The balance of a marine chronometer needs a body, 250 a year, that swings on a staff with a 3.02 mm seat and, with a 0.6 mm brass strip brazed outside each of its two rims, bends with temperature to win back about 11 seconds a day per degree. Measured from the staff's axis, two sliding weights grip the finished rims in curved slots from 12.5 to 14.0 mm, 3 mm high, and two M1.6 studs for timing nuts stand opposite each other, with their tips at 17.8 mm. The shop cannot cleanly cut steel walls thinner than 0.8 mm.

The weights' slots leave 1.5 mm for the whole rim. With 0.6 mm of brass and 0.1 mm of play, the steel gets 0.8 mm, which is also the thinnest the shop can cut. So stout a rim bends little, and the steel must differ from brass as much as possible. Stainless 420 grows 10.3 millionths per degree against 19.9. Carbon steel, at about 11.5, would bend the rim an eighth less, and I estimate that it would not reach 11 seconds.

Hub, arm and both rims are one piece. Each rim stays joined to one end of the arm, and a 1.6 mm cut beside the other end frees it to curl. The arm is 4 mm wide, and tapped 5 mm deep at both ends for the studs. An 8.5 mm boss lengthens the bore to 5.5 mm and gives something to hold. I turn it as a solid disc and cut the openings only after brazing, so that the thin rims are not distorted.

The model, in FreeCAD:

```python
"""Balance arm. Hub, arm and the steel of both rims in one; each rim is cut free beside the arm."""

import FreeCAD as App
import Part
from FreeCAD import Vector

BALANCE_R = 12.5
BALANCE_H = (7.4, 10.4)
BALANCE_HUB = (8.5, 2.5)
ARM_W = 4
LAMINA_STEEL = 0.8
RIM_CUT = 1.6
BALANCE_T, STEEL_R = BALANCE_H[1] - BALANCE_H[0], BALANCE_R + LAMINA_STEEL


def balance_blank():
    """A solid steel disc. The brass is silver-brazed round it and burnished hard; only then is it trued, crossed out and cut."""
    hub = Part.makeCylinder(BALANCE_HUB[0] / 2, BALANCE_HUB[1] + BALANCE_T, Vector(0, 0, -BALANCE_HUB[1]))
    disc = Part.makeCylinder(STEEL_R, BALANCE_T)
    bore = Part.makeCylinder(3 / 2, BALANCE_HUB[1] + BALANCE_T + 2, Vector(0, 0, -BALANCE_HUB[1] - 1))
    return disc.fuse(hub).removeSplitter().cut(bore)


def balance_crossings():
    ring = Part.makeCylinder(BALANCE_R, BALANCE_T).cut(Part.makeCylinder(BALANCE_HUB[0] / 2, BALANCE_T))
    arm = Part.makeBox(2 * STEEL_R, ARM_W, 3 * BALANCE_T, Vector(-STEEL_R, -ARM_W / 2, -1.5 * BALANCE_T))
    crossings = ring.cut(arm)
    corners = [e for e in crossings.Edges if e.BoundBox.ZLength > BALANCE_T / 2]
    return crossings.makeFillet(RIM_CUT, corners)


part = balance_blank().cut(balance_crossings())

rim_cut = Part.makeBox(STEEL_R + 4 - BALANCE_R, RIM_CUT, BALANCE_T, Vector(-STEEL_R - 1, ARM_W / 2, 0))
for turn in (0, 180):
    part = part.cut(rim_cut.rotated(Vector(0, 0, 0), Vector(0, 0, 1), turn))

for side in (-1, 1):
    part = part.cut(
        Part.makeCylinder(1.6 / 2, 5 + 1, Vector(side * (STEEL_R + 1), 0, BALANCE_T / 2), Vector(-side, 0, 0))
    )

result = part.removeSplitter()
Part.show(result)
```
